This gear takes the drive from a toy's motor pinion to the next gear, at about 4,500 rpm and up to 2.5 mN m. It turns on a fixed 1 mm steel pin, greased, between a frame spacer 3.2 mm across and a cover 7.0 mm above it.

Heights above the spacer, all gears module 0.4 and 20 degrees:
- Motor pinion, acetal, 9 teeth, shift +0.4, from -0.1 to 2.4 mm, 7.75 mm away.
- Next gear, acetal, 30 teeth, shift -0.4, from 2.25 to 3.95 mm, 7.7 mm away.
- Output gear, 13.7 mm across, from 4.4 to 6.3 mm, 8.3 mm away: it must pass without touching.

Each of the two steps reduces by 3.33:1. 200,000 a year, two per toy.

Both neighbours are acetal, so I choose PA6, since unlike plastics wear less on each other. It is one moulding with 30 teeth below and 9 above, shifted by -0.4 and +0.4 to suit their partners. The small teeth carry 2.5/1.8 = 1.4 N.

The wheel is 1.7 mm wide. The pinion above it is 2.2 mm long: it covers the next gear and ends about 0.4 mm below the output gear, which it would otherwise hit. From there a plain hub, 2.3 mm across, runs up to the cover and passes the output gear's tips by 0.3 mm. The whole is 6.8 mm long, so it floats by 0.2 mm.

The bore is 1.1 mm, for 0.1 mm of play on the pin. On the flat side the web is sunk by 0.5 mm in a ring. The mould's gate lies there, so its stub cannot rub on anything.

CAD program (CadQuery, mm):

```python
"""First gear."""

import math
import cadquery as cq

RUN = 0.1  # play of greased bores on steel
LEAD_IN = 0.3  # chamfer at the mouths of bores and pockets
MODULE, PRESSURE, SHIFT = 0.4, 20, 0.4
THINNING, DEDENDUM = {SHIFT: 0.04, -SHIFT: 0.09}, {SHIFT: 1.4, -SHIFT: 1.25}  # of a pinion's and a wheel's teeth
PINION_Z = 9
GEAR_Z = 30


def polar(r, angle):
    return (r * math.cos(math.radians(angle)), r * math.sin(math.radians(angle)))


PIN_D = 1
GEAR_W = 1.7
GEAR_FLOAT = 0.1
PLANE_GAP = 0.45
FIRST_SLEEVE_D = 2.3  # the output gear's tips pass the first gear's hub
WEB_R, WEB_SINK = (2, 4.3), 0.5  # the web of a compound gear is sunk, and the gate's vestige with it
PLATE_OUT = 18.1
COVER_IN = 25.4
GEAR_L = COVER_IN - PLATE_OUT - 2 * GEAR_FLOAT
PLANES = [0.3 + k * (GEAR_W + PLANE_GAP) for k in range(3)]  # where each stage starts, above the gears' foot


def turned(points):
    """Revolves a polygon of (radius, z) about Z."""
    return cq.Workplane("XZ").polyline(points).close().revolve(360, (0, 0), (0, 1))


def bore(d, depth):
    """A hole up along Z, with a lead-in at its mouth."""
    return turned([(0, 0), (d / 2 + LEAD_IN, 0), (d / 2, LEAD_IN), (d / 2, depth), (0, depth)])


def teeth(count, shift, start, width):
    """An involute spur gear with a tooth on +x."""
    pitch_r, angle = MODULE * count / 2, math.radians(PRESSURE)
    base_r, tip_r, root_r = pitch_r * math.cos(angle), pitch_r + MODULE * min(1 + shift, 1.25), pitch_r - MODULE * (DEDENDUM[shift] - shift)
    involute = lambda r: math.tan(math.acos(min(base_r / r, 1))) - math.acos(min(base_r / r, 1))
    thick = MODULE * (math.pi / 2 + 2 * shift * math.tan(angle)) - THINNING[shift]
    half = lambda r: math.degrees(thick / (2 * pitch_r) + involute(pitch_r) - involute(r))
    radii = [base_r + (tip_r - base_r) * share for share in (0, 0.2, 0.55, 1)]
    gear = cq.Workplane("XY", origin=(0, 0, start)).moveTo(*polar(root_r, -half(root_r)))
    for middle in (360 * k / count for k in range(count)):
        gear = (
            gear.lineTo(*polar(base_r, middle - half(base_r)))
            .spline([polar(r, middle - half(r)) for r in radii[1:]], includeCurrent=True)
            .lineTo(*polar(tip_r, middle + half(tip_r)))
            .spline([polar(r, middle + half(r)) for r in radii[-2::-1]], includeCurrent=True)
            .lineTo(*polar(root_r, middle + half(root_r)))
            .threePointArc(polar(root_r, middle + 180 / count), polar(root_r, middle + 360 / count - half(root_r)))
        )
    return gear.close().extrude(width)


def compound_gear(wheel_from, pinion_to, sleeve_d):
    """z from the wheel's flat side, which runs on a spacer of the chassis; the hub's end runs on the cover."""
    length = GEAR_L - wheel_from
    web = turned([(WEB_R[0], 0), (WEB_R[0] + 0.2, WEB_SINK), (WEB_R[1] - 0.2, WEB_SINK), (WEB_R[1], 0)])
    return (
        cq.Workplane("XY")
        .circle(sleeve_d / 2)
        .extrude(length)
        .union(teeth(GEAR_Z, -SHIFT, 0, GEAR_W))
        .union(teeth(PINION_Z, SHIFT, GEAR_W, pinion_to - wheel_from - GEAR_W))
        .cut(bore(PIN_D + RUN, length))
        .cut(web)
    )


result = compound_gear(PLANES[0], PLANES[1] + GEAR_W + 0.05, FIRST_SLEEVE_D)
```
